The rear door of a sheet steel control cabinet is screwed on, and technicians open it often, so each 1.5 mm side wall needs something that gives its two M4 screws lasting threads. The screws are 11.5 mm in from the wall's inner face, 42 and 322 mm above the cabinet's lower edge, and the door, about 2 kg of 1.5 mm sheet, must lie flush with the wall's rear edge. The wall is flat up to 362 mm; a mounting plate passes through the opening later and leaves 38 mm free beside each wall. The need is 20 a year.

The 1.5 mm wall is too thin to hold a thread edge-on, and the door needs a face to close on. A flat strip welded square to the wall gives both without a fold.

It is 3 mm DC01, 23 wide and 330 long. The width puts the screws in the middle, their centres 11.5 mm from either edge, and leaves 15 mm for the mounting plate to pass. The length runs 25 mm beyond each screw and ends below the wall's top bend.

Each screw gets a 5.4 mm hole for a self-clinching M4 nut. Its hard thread outlasts one cut in soft sheet when the door comes off often. The strip is set in by the door's 1.5 mm, so the door ends flush. It is welded on its inner side only: the door's edge stands 0.5 mm from the wall, and a bead there would hold the door off.

Laser cutting makes outline and pilot holes in one go. DC01 welds cleanly to the cabinet and is painted with it.

The model, in build123d:

```python
"""Door rail of the wall on +x, drawn where it stands: z = 0 is the floor, the cabinet's lower edge lies at z = 498, and its rear looks to +y. The other wall takes the same piece, turned round."""

from build123d import *

PRESS_NUT = {4: (5.4, 7.9, 2), 5: (6.4, 8.7, 2), 6: (8.7, 11, 4), 8: (10.5, 12.7, 5.5)}  # hole, body and height; in all sheet that is thinner than its screw
CABINET_X = 205
CABINET_Y = (200, 365)
CABINET_T = 1.5
RAIL_T, DOOR_SCREWS = 3, [(x, z) for x in (-192, 192) for z in (540, 820)]
CUT = Mode.SUBTRACT
ORIGIN = ((0, 0),)
ALONG_Y = Plane.XZ  # its z is -y


def block(x, y, z, mode=Mode.ADD, on=Plane.XY):
    with Locations(on), Locations((sum(x) / 2, sum(y) / 2, sum(z) / 2)):
        Box(abs(x[1] - x[0]), abs(y[1] - y[0]), abs(z[1] - z[0]), mode=mode)


def rod(d, z, at=ORIGIN, on=Plane.XY, mode=Mode.ADD):
    with Locations(on), Locations(*[(u, v, sum(z) / 2) for u, v in at]):
        Cylinder(d / 2, abs(z[1] - z[0]), mode=mode)


def holes(d, z, at=ORIGIN, on=Plane.XY):
    rod(d, z, at, on, CUT)


def along_y(y):
    return (-y[1], -y[0])


INSIDE_X = CABINET_X - CABINET_T
CABINET_INSIDE_Y = (CABINET_Y[0] + CABINET_T, CABINET_Y[1] - CABINET_T)

with BuildPart() as rail:
    y = along_y((CABINET_INSIDE_Y[1] - RAIL_T, CABINET_INSIDE_Y[1]))
    block((INSIDE_X - 23, INSIDE_X), (DOOR_SCREWS[0][1] - 25, DOOR_SCREWS[1][1] + 25), y, on=ALONG_Y)
    holes(PRESS_NUT[4][0], y, DOOR_SCREWS[2:], ALONG_Y)

result = rail.part
```
